A robot's claw has two fingers that swing open like scissors. The jaw on the left one must stay flat on what it grips. Measures are from its hinge pin.

- The hinge is a 5 × 24 mm dowel, upright through the finger, which turns freely on it.
- There the finger is 10 mm thick and 13.5 mm high, between two flats that are square to the pin and reach 8 mm to both sides of it. Beyond them the finger rises toward its tip at 20 degrees from square to the pin.
- Above the finger a wave washer needs 0.7 mm, to keep the jaw where it is set.
- Two rubber pads, 64 × 10 × 5 mm, are glued on; their gripping face lies 27 mm from the pin.
- The jaw's toe turns inward by 17.5 degrees as the finger opens, but must never spread outward.
- Grip 410 N. It should hold pipes too.
- 25 a year.

I mill the jaw in one piece from 6061, since plate, ears and stop must keep their places to each other.

The plate is 64 × 36 × 6 mm and tilted by 20 degrees, so it runs in line with the finger. Its face lies 22 mm from the pin, and the 5 mm pads make up the 27 mm. Set along the plate's edges, they leave a 16 mm groove in which a pipe can bed.

Two ears, 5 mm thick and 12 mm wide, reach over and under the finger. The lower one lies against it, and the upper one leaves 0.7 mm for the washer. Their holes are 4.98 mm, so the dowel presses into the jaw and turns in the finger.

An 8 mm post, 25 mm from the pin toward the tip, meets the finger's side when the jaw is parallel to it. It stops the toe from spreading and leaves it free to turn inward.

The part in FreeCAD (millimetres):

```python
"""Left jaw."""

import FreeCAD as App
import Part
from FreeCAD import Vector

LEFT = -1
UP = Vector(0, 0, 1)
FORE = Vector(-1, 0, 0)
BLADE_T = 10
BLADE_CRANK = 20
BLADE_Y = 27
JAW = (64, 36)
JAW_T = 6
JAW_EAR = (12, 5)
JAW_STOP = (8, 25)
JAW_PIN_D = 5
NECK_H = 13.5
WAVE_GAP = 0.7
PAD_T = 5


def through(at, way, diameter, reach=60):
    """A hole that runs reach to both sides of a point."""
    return Part.makeCylinder(diameter / 2, 2 * reach, at - way * reach, way)


def block(xs, ys, zs):
    return Part.makeBox(
        abs(xs[1] - xs[0]), abs(ys[1] - ys[0]), abs(zs[1] - zs[0]),
        Vector(min(xs), min(ys), min(zs)),
    )


def about(half):
    return -half, half


side = LEFT

out, face = Vector(0, side, 0), side * (PAD_T - BLADE_Y)

plate = block(about(JAW[0] / 2), (face, face + side * JAW_T), about(JAW[1] / 2))
corners = [e for e in plate.Edges if e.BoundBox.YLength > JAW_T / 2]
plate = plate.makeFillet(4, corners)
stop = Part.makeCylinder(
    JAW_STOP[0] / 2, abs(face) - BLADE_T / 2,
    Vector(0, face, 0) + FORE * JAW_STOP[1], out,
)
plate, stop = [s.rotated(Vector(0, 0, 0), Vector(0, 1, 0), BLADE_CRANK) for s in (plate, stop)]

ears = [
    block(about(JAW_EAR[0] / 2), (face, side * JAW_EAR[0] / 2), (z, z + JAW_EAR[1]))
    for z in (-NECK_H / 2 - JAW_EAR[1], NECK_H / 2 + WAVE_GAP)
]

part = plate.multiFuse([stop] + ears).removeSplitter()
part = part.cut(through(Vector(0, 0, 0), UP, JAW_PIN_D - 0.02))

result = part
Part.show(result)
```
